- Holds the seat belt's buckle to the floor frame of a light tracked vehicle.
- Datum: the inside corner where a chassis rail meets a cross member at a right angle. Both are weldable steel tube with 2 mm walls and level tops.
- The buckle's M10 bolt stands 18 mm from the rail and 19 mm from the cross member.
- A 2 mm aluminium floor lies on top of the frame. The buckle sits above it, and the bolt's nut must be reachable from below.
- Belt pull: 3 kN upward on the bolt.
- Wet snow underneath, −40 °C.
- One is needed in all.

The aluminium floor can't hold a belt, so the pull must go straight into the frame. A flat gusset in the corner does this by the shortest way, with a weld along the rail and another along the cross member.

It is laser-cut from 6 mm S355. Each welded edge is 50 mm long. Suppose the rail's weld carried everything alone: 3 kN × 18 mm = 54 N·m on a 50 × 6 mm section is 180 MPa, about half of the plate's yield. But the rail's wall is only 2 mm thick, and the same moment on 50 × 2 mm is about 1620 MPa: it would fold. So the second weld is no reserve, and both must be made in full. The bolt then stands between two held edges, and each takes about 1.5 kN as plain shear. The plate spans some 52 mm from weld to weld: 3 kN × 52 mm / 4 = 39 N·m on the 33 × 6 mm left beside the hole is about 200 MPa, under 60% of yield.

The free corner is cut off at 45°, since metal out there would carry nothing. The inner corner is snipped by 5 mm at 45°. Left square, it would stand on the weld that joins the cross member to the rail, and the plate couldn't seat. The snip takes 5 mm from each weld, and raises the bending stress beside the hole from 180 MPa to those 200. An 11 mm hole clears the M10 bolt. The plate stays flat, so it can lie level with the frame's top and support the floor under the buckle, while the nut has a plain face below.

CAD program (build123d, mm):

```python
"""Buckle plate. A gusset under the floor, in the corner of chassis rail and cross member.

That corner lies at x = 110, y = 385. The plate reaches from it toward +x along the cross member and toward -y along the rail; its underside is z = 0.
"""

import math
from build123d import *

RAIL = 40
TUBE = 30
RAIL_X = 90
CROSS_Y = (-370, 15, 400)
ROLL_FOOT_T = 6
BUCKLE_AT = (128, 366)
ADD = Mode.ADD
CUT = Mode.SUBTRACT


def polygon(corners):
    """A face through corners (u, v) or (u, v, radius)."""
    if sum(a[0] * b[1] - a[1] * b[0] for a, b in zip(corners, [*corners[1:], corners[0]])) < 0:
        corners = corners[::-1]
    points, runs, edges = [Vector(c[0], c[1]) for c in corners], [], []
    for k, corner in enumerate(corners):
        p, radius = points[k], corner[2] if len(corner) > 2 else 0
        back, on = (points[k - 1] - p).normalized(), (points[(k + 1) % len(points)] - p).normalized()
        half = math.radians(back.get_angle(on)) / 2
        middle = p + (back + on).normalized() * (radius / math.sin(half) - radius) if radius else None
        runs.append((p + back * (radius / math.tan(half)), middle, p + on * (radius / math.tan(half))))
    for (start, middle, end), after in zip(runs, [*runs[1:], runs[0]]):
        if middle is not None:
            edges.append(Edge.make_three_point_arc(start, middle, end))
        if (after[0] - end).length > 1e-6:
            edges.append(Edge.make_line(end, after[0]))
    return Face(Wire(edges))


def sketch(plane, outline=None, holes=(), windows=()):
    """An outline (corners, or a diameter) less its holes (u, v, diameter) and windows."""
    with BuildSketch(plane) as drawn:
        if isinstance(outline, (int, float)):
            Circle(outline / 2)
        else:
            add(polygon(outline))
        for window in windows:
            add(polygon(window), mode=CUT)
        for u, v, d in holes:
            with Locations((u, v)):
                Circle(d / 2, mode=CUT)
    return drawn.sketch


def prism(axis, low, high, outline, holes=(), windows=(), mode=ADD):
    """Extrudes an outline from low to high. Its u, v are y, z along "x"; x, z along "y"; x, y along "z"."""
    plane = {"x": Plane.YZ.offset(low), "y": Plane.XZ.offset(-high), "z": Plane.XY.offset(low)}[axis]
    extrude(sketch(plane, outline, holes, windows), high - low, dir=plane.z_dir, mode=mode)


def make_anchor_plate(outline, holes):
    """With a hole for an M10 bolt at each spot."""
    with BuildPart() as part:
        prism("z", 0, ROLL_FOOT_T, outline, [(*c, 11) for c in holes])
    return part.part


x, y = RAIL_X + RAIL / 2, CROSS_Y[2] - TUBE / 2

# The inner corner is snipped to clear the weld between cross member and rail
result = make_anchor_plate([(x + 5, y), (x, y - 5), (x, y - 55), (x + 12, y - 55, 4), (x + 55, y - 12, 4), (x + 55, y)], [BUCKLE_AT])
```
